Face of a toy robot: the front half of its hollow head and neck. Datum: neck axis at the torso's top; x to the robot's left, z up, mm.

- Rear half meets it at the neck axis. Outline of the head there: 35.6 × 15.5, corners 2.4, centre at (−3.4, 13), rolled 14.3 degrees, left end high.
- Along the rolled head from its centre: screws 1.7 × 6 from behind at −12.4 and +3.5, their seats 1.9 behind the seam; the rear sockets are 3.5 across and 0.8 deep.
- Two antennae stand in the seam at ±6.5 on top; necks 2.8 × 2.2, feet 6 × 5.4 inside.
- The torso's top, 1.2 thick, closes round the neck in a hole 9.8 × 8.6.
- Two unequal eyes: 3 mm lamps with 3.8 flanges, and round the larger one a disc 9 across with a 1.4 peg, 3.6 above its centre.
- Two 0.5 mm leads pass down the neck.
- 136 N from above; 200,000 yearly.

The face is what the child sees, so the shell is moulded ABS in its final colour, with 1.2 mm walls. It leaves the mould forward. Eyes, bosses and half the neck all point that way, and no slide is needed.

The larger eye is a rim 12.8 mm across and 1.4 mm high with a 9.2 mm recess for the disc; a small hole in the recess takes its peg. The smaller eye has an 8 mm rim with a shallow dish. Behind each, a 5.2 mm socket with a 3.2 mm hole holds the lamp straight, and its end stops the lamp's flange at the right depth.

Two bosses, 3.4 mm across, reach 0.8 mm past the seam into the rear half and line the two up before the screws bite. Pilot holes 6 mm deep would do for the screws, but beyond them the bosses would be solid, 3.6 mm thick on a 1.2 mm wall, and leave sink marks on the face, one of them in plain view between the eyes. So the holes go 10 mm deep, which leaves 1.3 mm in front of the one between the eyes and 2.7 mm in front of the other, which stands behind the larger eye's rim. Pins so slender can bend, so each is a separate piece of the mould that can be changed. The bosses still meet the face as rings about 1.2 mm thick; to hide what mark remains, the mould's face and eye rims are spark-eroded to a fine texture, about 2 µm Ra.

The neck has three ribs that fan out toward the high side of the head. Under them a spigot, 9.6 mm wide, ends in a flange that the torso closes over, so the head cannot be pulled out or turned. The neck's hollow is at least 6 mm wide for the leads. The gate sits under the flange, out of sight.

CAD program (build123d, mm):

```python
"""Head front. The origin is on the floor under the neck, 48.5 below the brief's datum; the face looks toward -Y."""

from functools import cache
from math import radians, tan
from build123d import *

FRONT = -1
LEFT, RIGHT = BOTH = (1, -1)
wall = 1.2
draft = 1
skin_draft = 2  # head and torso
core_draft = 0.6  # bosses and pockets
shut_draft = 3  # openings in which steel shuts on steel
lead_in = 0.3
fit = 0.2  # clearance across a seat, twice what a moulding strays
far = 30  # past every wall
pilot_d = 1.35
pilot_depth = 10  # past the screw's tip and nearly to the face, so that no solid boss sinks it
boss_d = 3.4
boss_entry = 0.8  # each front boss enters its rear tube so far, and locates the shells
head_width, head_height, head_depth, head_edge = 35.6, 15.5, 21, 2.4
head_x, head_z, head_roll = -3.4, 61.5, 14.3
head_at = Pos(head_x, 0, head_z) * Rot(0, -head_roll, 0)
face_y = -head_depth / 2  # face and eye rims have a fine spark-eroded texture, about 2 um Ra
big_eye, small_eye = (-6.7, 0.3), (10.5, -0.8)
big_rim_d, small_rim_d, rim_height, rim_edge = 12.8, 8, 1.4, 0.6
disc_d = 9
disc_peg_y, disc_peg_d = 3.6, 1.4
dish_d, dish_depth, dish_angle = 5, 0.9, 35
led_d = 3
led_seats, led_socket_d = {big_eye: -8.5, small_eye: -7.7}, 5.2
head_screws = ((-12.4, 0), (3.5, 0))
antenna_root = 6.5
root_neck = (2.8, 2.2)
neck_ribs, neck_rib_height = ((-0.1, 48.9, 13.4, 8), (-0.4, 51.1, 13.1, 11), (-0.9, 53.3, 12.8, 14)), 3
neck_spigot, neck_bore, neck_hollow = (9.6, 8.4), 6, 8.4
flange, flange_gap = 1.5, 0.2  # the neck reaches under the wall that holds it
torso_edge = 2.4
seat_row, hip_row, top_row = torso_rows = ((22.9, 18.6, 12.5), (27, 21.9, 13.8), (46.1, 15.1, 9.7))
torso_top = top_row[0] + torso_edge


def slope(angle):
    return tan(radians(angle))


def post(x, z, d, start, end, taper=core_draft):
    """A round post or hole along Y, d across at start and narrower toward end."""
    length, foot = abs(end - start), Plane((x, start, z), x_dir=(0, 0, 1), z_dir=(0, end - start, 0))
    return Solid.make_cone(d / 2, d / 2 - length * slope(taper), length, foot) if taper else Solid.make_cylinder(d / 2, length, foot)


def prism(sketch, start, end, taper=0):
    """A sketch of (x, z), drawn along Y from start to end, and narrower toward end."""
    face = sketch.face()
    with BuildPart() as solid:
        extrude(face if face.normal_at().Z > 0 else -face, abs(end - start), taper=taper)
    forward = Rot(90, 0, 0) * solid.part
    return Pos(0, start, 0) * (forward if end < start else forward.mirror(Plane.XZ))


def block(x, z, width, height, start, end, taper=core_draft, corner=0):
    """A rectangular block or pocket along Y, width by height at start and narrower toward end."""
    if taper < 0:
        grow = abs(end - start) * slope(-taper)
        return block(x, z, width + 2 * grow, height + 2 * grow, end, start, -taper, corner and corner + grow)
    with BuildSketch() as section, Locations((x, z)):
        if corner:
            RectangleRounded(width, height, corner)
        else:
            Rectangle(width, height)
    return prism(section.sketch, start, end, taper)


def half(side, seam=0):
    """All that lies on one side of a seam."""
    return block(0, far, 5 * far, 5 * far, seam, seam + side * far, 0)


def cushion(rows, radius, side):
    """Half of a body with flat, drafted faces and round edges, through rows of (z, half width, half depth)."""
    corners = []
    for k, (z, width, depth) in enumerate(rows):
        way = (k == 0) - (k == len(rows) - 1)
        lean = way and (rows[k + way][1] - width) / (rows[k + way][0] - z)
        for y in (-wall, depth):
            drawn_in = y * slope(skin_draft)
            corners += [(hand * (width + (lean * way - 1) * drawn_in), side * y, z + way * drawn_in) for hand in BOTH]
    with BuildPart() as body:
        ConvexPolyhedron(corners)
        offset(amount=radius)
    return body.part


def boss(x, z, seam=0):
    """A front shell's screw boss, before it is cut off at the wall."""
    return post(x, z, boss_d, seam + boss_entry, seam - far, -core_draft)


def pilot(x, z, start, end=None):
    """The pilot hole of a tapping screw, with its lead-in."""
    end = start - pilot_depth if end is None else end
    mouth = start + (lead_in if end > start else -lead_in)
    return post(x, z, pilot_d, start, end, core_draft / 2) + post(x, z, pilot_d + lead_in, start, mouth, 30)


def spigot(size, top, under, side):
    """Half of the neck's flanged spigot. The torso closes round it, and its wall runs from top to under."""
    width, depth = size
    foot = under - flange_gap - wall / 2
    stem = block(0, (top + foot + wall / 2) / 2, width, top - foot + wall / 2, 0, side * depth / 2, shut_draft)
    return stem + block(0, foot, width + 2 * flange, wall, 0, side * (depth / 2 + flange))


def spigot_hole(size, top, side, room=fit):
    """The opening for one half of a spigot."""
    width, depth = size
    return block(0, top, width + room, 4 * wall, 0, side * (depth + room) / 2, shut_draft)


@cache
def head_skin(side, inset=0):
    rows = [(way * (head_height / 2 - head_edge), head_width / 2 - head_edge, head_depth / 2 - head_edge) for way in (-1, 1)]
    return head_at * cushion(rows, head_edge - inset, side)


@cache
def neck_way():
    """The hollow of the neck, for the eye leads."""
    narrow, wide, top = torso_top + wall / 2, torso_top + 2 * wall, head_z - head_height / 4
    with BuildPart() as way:
        with BuildSketch(Plane.XZ):
            Polygon((0, 0), (neck_bore / 2, 0), (neck_bore / 2, narrow), (neck_hollow / 2, wide), (neck_hollow / 2, top), (0, top), align=None)
        revolve()
    return way.part


def antenna_holes(side):
    return [head_at * Pos(hand * antenna_root, 0, 0) * spigot_hole(root_neck, head_height / 2, side, 0) for hand in BOTH]


@cache
def head_half(side):
    """What both head shells share: the hollow box, the ribbed neck and the seats of the antennae."""
    with BuildPart() as shell:
        for x, z, d, tilt in neck_ribs:
            section = Plane((x, 0, z), x_dir=(1, 0, slope(tilt)), z_dir=(0, -1, 0))
            with BuildSketch(section):
                SlotOverall(d, neck_rib_height)
                split(bisect_by=Plane.YZ)
            revolve(axis=Axis(section.origin, section.y_dir))
        split(bisect_by=Plane.XY.offset(torso_top))
        add(spigot(neck_spigot, torso_top, torso_top - wall, side))
        add(head_skin(side))
        add(half(side), mode=Mode.INTERSECT)
        add([head_skin(side, wall), neck_way(), *antenna_holes(side)], mode=Mode.SUBTRACT)
    return shell.part


def eye_rim(eye, d):
    with BuildPart() as rim:
        add(post(*eye, d, face_y + wall / 2, face_y - rim_height, shut_draft))
        fillet(rim.edges().sort_by(Axis.Y)[0], rim_edge)
    return head_at * rim.part


@cache
def make_head_front():
    rim_y = face_y - rim_height
    with BuildPart() as shell:
        add(head_half(FRONT))
        add([eye_rim(big_eye, big_rim_d), eye_rim(small_eye, small_rim_d)])
        add(head_at * post(*big_eye, disc_d + fit, face_y, rim_y, -draft), mode=Mode.SUBTRACT)
        add(head_at * post(big_eye[0], big_eye[1] + disc_peg_y, disc_peg_d + fit, face_y, face_y + wall, -draft), mode=Mode.SUBTRACT)
        add(head_at * post(*small_eye, dish_d, rim_y, rim_y + dish_depth, dish_angle), mode=Mode.SUBTRACT)
        for eye, led_seat in led_seats.items():
            add(head_at * post(*eye, led_socket_d, led_seat, face_y + wall / 2, -draft))
            add(head_at * post(*eye, led_d + fit, rim_y, led_seat, -core_draft), mode=Mode.SUBTRACT)
        for x, z in head_screws:
            add(head_at * boss(x, z) & head_skin(FRONT, wall / 2))
            add(head_at * pilot(x, z, boss_entry), mode=Mode.SUBTRACT)
    return shell.part


result = make_head_front()
```
